Last gear and wheel shaft of a toy car's gearbox. Heights in mm from the gear's underside.
- A fixed 2 mm steel pin stands 4.3 up into it from below. Another gear turns on the same pin, its top at -0.15.
- Drive: a nylon pinion, 10 teeth, module 0.5, 20°, profile shift +0.3, on an axis 9.5 away, reaching from below the underside to 5.35. Reduction 2.8.
- The housing's roof is at 5.5. Its plain bearing runs from there to 15.4; it is 8 in diameter at the roof and narrows outward by 0.7° a side, to 7.76.
- The road wheel's hub begins at 16. It has a hexagon socket 6 across flats, 12 long, narrowing outward by 0.55° a side; beyond it a bore, 7.6 mm wide at the socket and 8 mm at its mouth, is open to 31.7.
- Pupils push the wheel on and pull it off by hand, without tools or loose parts, and it must not fall off in play.
- 0.16 N m at stall, up to 187 rpm; 7 N across the shaft at 21.
- 40,000 a year.

Acetal suits all three tasks here: teeth against nylon, a shaft in a plain bearing, and a snap that springs back. So gear, journal and catch are one moulding.

The wheel has 28 teeth. At stall they carry 0.16 / 0.007 = 23 N, so I use nearly all the height there is and make them 5.1 mm wide. A ring groove from below thins the web to 2.25 mm under the collar. The walls are still not even: the journal's is the thickest, at 2.7 mm, and the gear's rim has 1.4 mm under its teeth.

A collar takes end thrust under the roof; the push that fits the wheel goes down into the gear below. The journal is 7.8 mm at the collar, tapers by 0.7° a side as its bearing does, which keeps 0.2 mm of clearance all along, and ends in a shoulder at 16 mm that stops the hub. The hexagon is 5.85 mm across flats, 0.15 mm under the socket, so it never wedges before the shoulder meets.

A 1.6 mm slit divides the shaft's end into two prongs with barbs 0.55 mm high, which snap out behind the socket with 0.4 mm of end play. Their slopes are 25° for pushing on and 50° for pulling off. A prong bends about 0.5 mm over 10 mm, near 1.5% strain, which acetal stands repeatedly.

CAD program (FreeCAD, mm):

```python
"""Output gear. The last wheel, its journal, and the hexagon onto which the rim snaps."""

import math
import FreeCAD as App
import Part
from FreeCAD import Vector

MOTOR_BRACKET = dict(width=8, t=2, angle=90, legs=(25.2, 21.4), holes=((11.2, 21.2), (7.4, 17.4)))  # the gearbox's bracket; only its first hole distance, 11.2, counts here
HUB_END, HEX_AF, HEX_LONG, SEAT_DRAFT = -20.3, 6, 12, 0.55  # the socket lies astride the tyre's middle
HEX_PLAY = 0.15  # comes off the shaft, so that only its shoulder stops the hub
SLIT_W, SLIT_FROM, SHAFT_NOSE = 1.6, 3, 3  # the shaft's end is slit into two prongs
CATCH_W, CATCH_H, CATCH_PLAY = 2.6, 0.55, 0.4  # their barbs snap out behind the hub's socket
WALL = 1.5
HOOD_Z = 14
MODULE = 0.5
WHEEL_Z = 28
SHIFT = 0.3
BACKLASH = 0.04
GEAR_Z, LAYER, FACE, END_PLAY = -0.2, 2.4, 2, 0.15
GEAR_TOP = HOOD_Z - WALL - END_PLAY
PIN_L = 18
GEAR_BORE = 2.1
OUTPUT_FOOT = -6.7
PIN_ROOM = 0.7  # over each pin's end: its length may be 0.5 out
LEAD_IN = 0.3
JOURNAL_D = 7.8
DRAFT = 0.7
TRACK = 159
BRACKET_Y = 25
MOTOR_Y = BRACKET_Y + MOTOR_BRACKET["holes"][0][0]
JOURNAL_TOP = TRACK / 2 - MOTOR_Y + HUB_END  # the output's bearing reaches out to the hub


def polar(radius, degrees, z=0):
    return Vector(radius * math.cos(math.radians(degrees)), radius * math.sin(math.radians(degrees)), z)


def lean(height):
    """How far a drafted wall leans over this height."""
    return height * math.tan(math.radians(DRAFT))


def gear_outline(teeth, shift, turn=0.0):
    """Full-depth involute teeth of 20 degrees with round roots; one points along +x, unless turned by so many pitches."""
    pitch_r, alpha = MODULE * teeth / 2, math.radians(20)
    base, root, tip = pitch_r * math.cos(alpha), pitch_r + MODULE * (shift - 1.3), pitch_r + MODULE * (shift + 1)
    thick = MODULE * (math.pi / 2 + 2 * shift * math.tan(alpha)) - BACKLASH
    involute = lambda a: math.tan(a) - a
    half = lambda r: math.degrees(thick / 2 / pitch_r + involute(alpha) - involute(math.acos(min(base / r, 1))))
    radii, step = (base, (base + tip) / 2, tip), 360 / teeth
    edges = []
    for k in range(teeth):
        middle = (k + turn) * step
        rising, falling = ([polar(r, middle + side * half(r)) for r in radii] for side in (-1, 1))
        edges.append(Part.Arc(*rising).toShape())
        edges.append(Part.LineSegment(rising[-1], falling[-1]).toShape())
        edges.append(Part.Arc(*falling[::-1]).toShape())
        edges.append(Part.Arc(falling[0], polar(root, middle + step / 2), polar(base, middle + step - half(base))).toShape())
    return Part.Face(Part.Wire(edges))


def hexagon(across_flats, z):
    """A hexagonal wire at height z, with a corner on +x."""
    radius = across_flats / 2 / math.cos(math.radians(30))
    points = [polar(radius, 60 * k, z) for k in range(6)]
    return Part.makePolygon(points + points[:1])


def slab(points, width):
    """A (y, z) profile, extruded to this width astride x = 0."""
    corners = [Vector(-width / 2, y, z) for y, z in points]
    return Part.Face(Part.makePolygon(corners + corners[:1])).extrude(Vector(width, 0, 0))


def bore(d, depth):
    """A bore from z = 0 upward, with its lead-in."""
    return Part.makeCylinder(d / 2, depth).fuse(Part.makeCone(d / 2 + LEAD_IN, d / 2, LEAD_IN))


OUTPUT_Z = GEAR_Z + 3 * LAYER
OUTPUT_FACE = GEAR_TOP - OUTPUT_Z - 0.25
OUTPUT_SEAT = OUTPUT_FOOT + PIN_L + PIN_ROOM - OUTPUT_Z

collar, shoulder = GEAR_TOP - OUTPUT_Z, JOURNAL_TOP - OUTPUT_Z
end, catch = shoulder + HEX_LONG + SHAFT_NOSE, shoulder + HEX_LONG + CATCH_PLAY
flat = (HEX_AF - HEX_PLAY) / 2 - HEX_LONG * math.tan(math.radians(SEAT_DRAFT))

gear = gear_outline(WHEEL_Z, -SHIFT, 0.5).extrude(Vector(0, 0, OUTPUT_FACE))
gear = gear.fuse(Part.makeCylinder(JOURNAL_D / 2 + 1, collar))  # thrust collar
journal = Part.makeCone(JOURNAL_D / 2, JOURNAL_D / 2 - lean(shoulder - collar), shoulder - collar, Vector(0, 0, collar))

narrowing = 2 * (end - shoulder) * math.tan(math.radians(SEAT_DRAFT))
shaft = Part.makeLoft([hexagon(HEX_AF - HEX_PLAY, shoulder), hexagon(HEX_AF - HEX_PLAY - narrowing, end)], True, True)
shaft = shaft.makeChamfer(0.4, [e for e in shaft.Edges if e.BoundBox.ZMin > end - 0.01])

# barbs: 25 degrees on, 50 off
barb = slab([(flat - 0.3, catch), (flat, catch), (flat + CATCH_H, catch + 0.45), (flat + CATCH_H, catch + 0.75), (flat - 0.1, catch + 2.15),
             (flat - 0.3, catch + 2.15)], CATCH_W)
gear = gear.multiFuse([journal, shaft, barb, barb.mirror(Vector(0, 0, 0), Vector(0, 1, 0))]).removeSplitter()

root, splay = shoulder + SLIT_FROM, lean(end - shoulder - SLIT_FROM)
slit = slab([(-SLIT_W / 2, root), (SLIT_W / 2, root), (SLIT_W / 2 + splay, end), (-SLIT_W / 2 - splay, end)], 2 * HEX_AF)
gear = gear.cut(slit)

# the shaft and the wheel are cored out
web = OUTPUT_SEAT + 1
gear = gear.cut(Part.makeCone(1.2, 1.2 + lean(end - web), end - web, Vector(0, 0, web)))
groove = Part.makeCone(4.8, 4.6, OUTPUT_FACE - FACE).cut(Part.makeCone(2.4, 2.6, OUTPUT_FACE - FACE))
gear = gear.cut(groove)
gear = gear.cut(bore(GEAR_BORE, OUTPUT_SEAT))

result = gear.removeSplitter()
Part.show(result)
```
